A plate washer's needle head hangs on this arm, which a lift lowers over the plate. Datum: the middle of the head, at the height of its pins' axis; distances in mm, rearward and up positive.

- Head: 0.1 kg. Two headed pins stand out of its side, 5 thick at −40 and 4 thick at +40, with 6.15 free between the head and the pins' heads. If needles land on a plate, the head must rise 10.5 and stay guided. It lifts off upward by hand, and must not fit the wrong way round. Warm and wet, its pin span changes by up to 0.3.
- Lift slider: a pocket 6.1 wide, open below and to the front, from +67 to +86.5. Its roof is at height 0, with M3 screws coming down at +71 and +78.5.
- Nothing may hang lower than −16.

A finger caught under the arm's front end is pressed with 140 N. Buffer drips on it. Make 400 a year.

The pins leave room for a 6 mm plate, so the arm is a flat profile milled from aluminium 6061-T6 and anodised. The bar is 16 high and the whole arm 130.5 long.

The slots open upward, so the head can rise and lift off. Ears 8 high over the bar make them 15 deep or more, enough to guide the 10.5 mm rise. The front slot is 5.15 wide and locates the head. The rear one is 4.7 wide with a flat floor, which gives the 4 mm pin 0.7 of play for swelling. The 5 mm pin can't enter it, so a reversed head won't hang.

The weakest section lies under the rear slot, 9 high. With the finger at the nose, 140 N × 88 mm / (6 × 9² / 6) = 152 MPa, against a yield of about 240.

The tail is 13 high and bears on the pocket's roof. Two blind M3 threads enter it from above.

CAD program (build123d, mm):

```python
"""Head arm. Lies on its side: x runs to the rear from the head's middle, y upward from the bar's underside, 11 below the pins' axis."""

from build123d import *

PITCH = {2.5: 0.45, 3: 0.5, 4: 0.7, 5: 0.8, 8: 1, 10: 1}
TAP_DEPTH = {2.5: 6.2, 3: 8, 4: 9}  # blind holes
CARRIER_Y = 90
HEAD_Z = 76
PIN_SPAN = 80
PIN_Z = 20
PIN_D, KEY_D = 4, 5  # the thick front pin doesn't enter the rear slot, so a head hangs one way round only
HOLDER_T = 6
HOLDER_Y = (42, 172.5)
HOLDER_Z = (85, 101)
HOLDER_PLAY = 0.15
SPAN_PLAY = 0.7  # the front slot locates the head; the rear one has this play over a flat floor, so the head still floats when its acrylic is warm and wet
EAR_W, EAR_H, EAR_R = 16, 8, (2, 4.5)  # the slots run on up through ears, and keep a head whose needles land on the plate; radii at tip and root
TAIL_Y, TAIL_Z, TAIL_SCREW_Y, GUSSET_Y, GUSSET_R = 155, (83, 96), (161, 168.5), (141, 148), 6
REAR = Rot(-90, 0, 0)


def holes(side, places, d, depth):
    with Locations(*(Pos(*p) * side for p in places)):
        Hole(d / 2, depth)


def blind_threads(side, places, d):
    """A thread, and the core hole that runs on under it."""
    holes(side, places, d, TAP_DEPTH[d])
    holes(side, places, d - PITCH[d], TAP_DEPTH[d] + 2 * PITCH[d])


height, pins = HOLDER_Z[1] - HOLDER_Z[0], ((-PIN_SPAN / 2, KEY_D), (PIN_SPAN / 2, PIN_D))
(nose, end), step, (throat, heel) = (y - CARRIER_Y for y in HOLDER_Y), TAIL_Y - CARRIER_Y, (y - CARRIER_Y for y in GUSSET_Y)
low, high = (z - HOLDER_Z[0] for z in TAIL_Z)
flanks, tip = [x + side * EAR_W / 2 for x, _ in pins for side in (-1, 1)], height + EAR_H
with BuildPart() as arm:
    with BuildSketch() as outline:
        with BuildLine():
            Polyline((nose, 0), (throat, 0), (heel, low), (end, low), (end, high), (step, high), (step, height), (nose, height), close=True)
        make_face()
        with Locations(*((x, height) for x, _ in pins)):
            Rectangle(EAR_W, 2 * EAR_H)
        for corners, radius in ((((nose, 0), (step, high), (step, height)), 1.5), (((throat, 0), (heel, low)), GUSSET_R),
                                ([(x, tip) for x in flanks], EAR_R[0]), ([(x, height) for x in flanks[1:]], EAR_R[1])):
            fillet([outline.vertices().sort_by_distance(p)[0] for p in corners], radius)
        for (x, d), play in zip(pins, (HOLDER_PLAY, SPAN_PLAY)):
            with Locations((x, HEAD_Z + PIN_Z - d / 2 - HOLDER_Z[0] + height)):
                RectangleRounded(d + play, 2 * height, d / 2, mode=Mode.SUBTRACT)
        chamfer([v for v in outline.vertices().group_by(Axis.Y)[-1] if abs(abs(v.X) - PIN_SPAN / 2) < PIN_D], 0.8)
    extrude(amount=HOLDER_T)
    blind_threads(REAR, [(y - CARRIER_Y, high, HOLDER_T / 2) for y in TAIL_SCREW_Y], 3)

result = arm.part
```
